Below the frame of a rail-riding dryer, four posts each hold a track roller of 17 × 47 × 12 mm that runs along the rail and keeps the dryer from moving sideways. Taking the underside of the frame's 5 mm thick lug as datum, the roller lies between 56 and 68 mm below it, the rail's running surface is at 75 mm and must not be touched, and the lug has a slot of 9 × 17 mm in which the post is shifted by 4 mm either way to set the roller. When someone leans on the dryer, one roller takes 250 N sideways at 64.5 mm below the lug; infrared lamps shine on the post, and 800 are made a year.

The post is turned from 22 mm S235 bar and zinc-plated. Its body is 56 mm long, which sets the roller's height. The shoulder at its end stands 2.5 mm proud of the 17 mm seat and locates the inner ring.

The seat is 0.01 mm over size, so the ring sits tight. A circlip groove follows directly after the ring's 12 mm. The tip ends 71.5 mm below the lug and clears the running surface by 3.5 mm.

An M8 thread, 18 mm deep in the upper end, lets one screw clamp the post anywhere along the slot.

The side load makes 250 × 64.5 = 16 N m at the lug. On the 22 mm section with its tapped hole that is 16 MPa, so plain mild steel is enough. The broad foot also keeps the single-screw joint from tipping.

The part in build123d (millimetres):

```python
"""Guide post, drawn upside down: z = 0 is the shoulder, 56 mm below the lug, and Z points down."""

from build123d import *

FRAME_TOP = 730
TUBE_H = 50
FRAME_LOW = FRAME_TOP - TUBE_H
GUIDE_BEARING = (17, 47, 12)
SEAT_FIT = 0.01
CLIP_GROOVE = 1.1
CLIP_END = 3.5
POST_GROOVE_D = 16.2
LUG_T = 5
POST_D, POST_Z, POST_TAP, POST_DRILL = 22, 619, 18, 23  # POST_Z is the shoulder's height above the floor, as FRAME_TOP is the frame's
POST_L = FRAME_LOW - LUG_T - POST_Z
EDGE = 0.5  # lead-in chamfers


def disc(d, z0, z1, places=((0, 0),), plane=Plane.XY, mode=Mode.ADD):
    with BuildSketch(plane.offset(z0)) as sketch:
        with Locations(*places):
            Circle(d / 2)
    extrude(sketch.sketch, z1 - z0, dir=plane.z_dir, mode=mode)


def holes(d, z0, z1, places=((0, 0),), plane=Plane.XY):
    disc(d, z0, z1, places, plane, Mode.SUBTRACT)


def turned(profile):
    """A (radius, z) profile revolved about Z."""
    with BuildSketch(Plane.XZ) as sketch:
        Polygon(*profile, align=None)
    revolve(sketch.sketch, Axis.Z)


def seat_profile(d, groove_d, start, length):
    """A bearing seat with its circlip groove and lead-in, from the shoulder to the axis."""
    r, groove, end = d / 2, start + length, start + length + CLIP_END
    return [(r, start), (r, groove), (groove_d / 2, groove), (groove_d / 2, groove + CLIP_GROOVE), (r, groove + CLIP_GROOVE),
            (r, end - EDGE), (r - EDGE, end), (0, end)]


bore, _, width = GUIDE_BEARING
with BuildPart() as post:
    turned([(0, -POST_L), (POST_D / 2, -POST_L), (POST_D / 2, 0), *seat_profile(bore + SEAT_FIT, POST_GROOVE_D, 0, width)])
    holes(8, -POST_L, POST_TAP - POST_L)
    holes(6.8, -POST_L, POST_DRILL - POST_L)

result = post.part
```
